- The last link of a robot arm: it carries the tool and turns about its own axis.
- Datum: where that axis crosses the wrist's bend axis, z toward the tool.
- Tool side: ISO 9409-1-40-4-M6 with its face at z = 85, 50 mm outside, a 25 mm centring recess and a 6 mm dowel hole.
- Bearings: 20 x 32 x 7 at z = 33 to 40, and 15 x 32 x 9 at z = -41 to -32, which must be secured from the rear end.
- A 22 mm lip seal runs at z = 41 to 46.
- Driven by a gear of 15 mm bore with a 5 mm keyway, z = -31.5 to -16.5; up to 34 N m.
- The part is inserted from the front, through gear and bearings.
- It swings in a 34 mm wide slot of a head with a 71 mm radius about the bend axis.
- Load: 12 kg centred at z = 185. Dusty air in front, oil behind.
- 1,000 a year.

Flange and shank are one piece of tempered 42CrMo4, turned from bar. A joint between them would sit in the load path and could let the tool face run out.

Because it goes in from the front, every seat is smaller than the one before: 22 mm for the seal, 20 for the front bearing, 19 clear, then 15 for gear and rear bearing. The load bends the shank at the front bearing with 118 N × 148 mm = 17.5 N m. That gives about 22 MPa in the 20 mm seat and 24 MPa in the 19 mm length behind it.

The front bearing stops against the step from 20 to 22 mm at z = 40, which is 1 mm high. The 0.5 mm lead-in of the other edges would leave only 0.5 mm flat here, and the bearing's own corner can take up to 0.6 mm, so the ring could ride on the bevel. This edge therefore has a polished 0.2 mm radius, which leaves 0.8 mm flat. The seal's lip has to climb over the same edge and wants a radius of at least 0.6 mm, for which the bearing leaves no room. So the shank must go in greased, with a thin plastic foil between edge and lip, which is then drawn out to the front.

The neck is 28 mm, 3 mm clear of the slot on each side; where it flares toward the flange, about 1 mm is left at the slot's edge. The flange starts at z = 73, 2 mm outside the head, which leaves it 12 mm thick; the four M6 threads run right through. The recess is 6 mm deep.

A 5 x 14 mm keyseat backs up the gear's press fit, and an M6 thread in the rear end takes the screw that secures the bearing. Seats and seal track are ground. Tempering alone would leave the track at about 30 HRC, and dust under the lip would groove it until oil leaks. So the track is also induction hardened to about 55 HRC at z = 41 to 46, before grinding. The exposed face stays bright and is oiled, and a small dot marks zero.

CAD program (CadQuery, mm):

```python
"""Tool flange."""

import cadquery as cq

FLANGE_FACE = 85
PRESS = 0.02  # ground gear bores on ground, keyed seats
TIGHT = 0.01  # bearing rings, k5 and K7
LEAD_IN = 0.5
KEY = {5: (5, 3, 2.3)}  # DIN 6885: height, depth in shaft and in hub
KEYSEAT = (5, 14, -24)  # width, length, z of the middle
BALL_6002 = (15, 32, 9)
MITRE_FRONT = 16.5
MITRE_BACK = 31.5
MITRE_BORE = 15
FLANGE_D, FLANGE_RECESS, FLANGE_DOWEL = 50, 25, (20, 0)
BEARING_EDGE = 0.2  # polished radius on the front bearing's 1 mm stop, of which the bearing's own corner can take 0.6

bearing_r = (BALL_6002[0] + TIGHT) / 2
mitre_r = (MITRE_BORE + PRESS) / 2
front_r = (20 + TIGHT) / 2
seal_r = (22 - PRESS) / 2
flange_r = FLANGE_D / 2
recess_r = FLANGE_RECESS / 2

# the seal's track, z = 41 to 46, is induction hardened to 55 HRC before grinding
part = (
    cq.Workplane("XZ")
    .moveTo(0, -40)
    .lineTo(bearing_r - LEAD_IN, -40)
    .lineTo(bearing_r, -40 + LEAD_IN)
    .lineTo(bearing_r, -MITRE_BACK)
    .lineTo(mitre_r, -MITRE_BACK)
    .lineTo(mitre_r, -MITRE_FRONT)
    .lineTo(9.5 - LEAD_IN, -MITRE_FRONT)
    .lineTo(9.5, -MITRE_FRONT + LEAD_IN)
    .lineTo(9.5, 30)
    .lineTo(front_r, 31)
    .lineTo(front_r, 40)
    .lineTo(seal_r - BEARING_EDGE, 40)
    .tangentArcPoint((seal_r, 40 + BEARING_EDGE), relative=False)
    .lineTo(seal_r, 50)
    .lineTo(14 - LEAD_IN, 50)
    .lineTo(14, 50 + LEAD_IN)
    .lineTo(14, 68)
    .lineTo(17, 73)
    .lineTo(flange_r - LEAD_IN, 73)
    .lineTo(flange_r, 73 + LEAD_IN)
    .lineTo(flange_r, FLANGE_FACE - LEAD_IN)
    .lineTo(flange_r - LEAD_IN, FLANGE_FACE)
    .lineTo(recess_r + LEAD_IN, FLANGE_FACE)
    .lineTo(recess_r, FLANGE_FACE - LEAD_IN)
    .lineTo(recess_r, 79)
    .lineTo(0, 79)
    .close()
    .revolve(360, (0, 0), (0, 1))
)

# tapped holes and dowel hole in the flange
part = (
    part.faces(">Z").workplane(origin=(0, 0, FLANGE_FACE))
    .polarArray(20, 45, 360, 4)
    .hole(6, 14)
)
part = (
    part.faces(">Z").workplane(origin=(0, 0, FLANGE_FACE))
    .pushPoints([FLANGE_DOWEL])
    .hole(6, 7)
)

# M6 in the shank's end, with its tapping drill
part = part.faces("<Z").workplane(origin=(0, 0, -40)).hole(5, 12)
part = part.faces("<Z").workplane(origin=(0, 0, -40)).hole(6, 10)

# keyseat
width, length, middle = KEYSEAT
keyseat = (
    cq.Workplane("YZ", origin=(MITRE_BORE / 2 - KEY[width][1], 0, middle))
    .slot2D(length, width, 90)
    .extrude(KEY[width][1] + 1)
)

# marking dot
dot = (
    cq.Workplane("XY", origin=(0, 0, 55))
    .polyline([(0, -11.3), (2, -12.5), (2, -17), (0, -17)])
    .close()
    .revolve(360, (0, 0), (0, 1))
)

result = part.cut(keyseat).cut(dot)
```
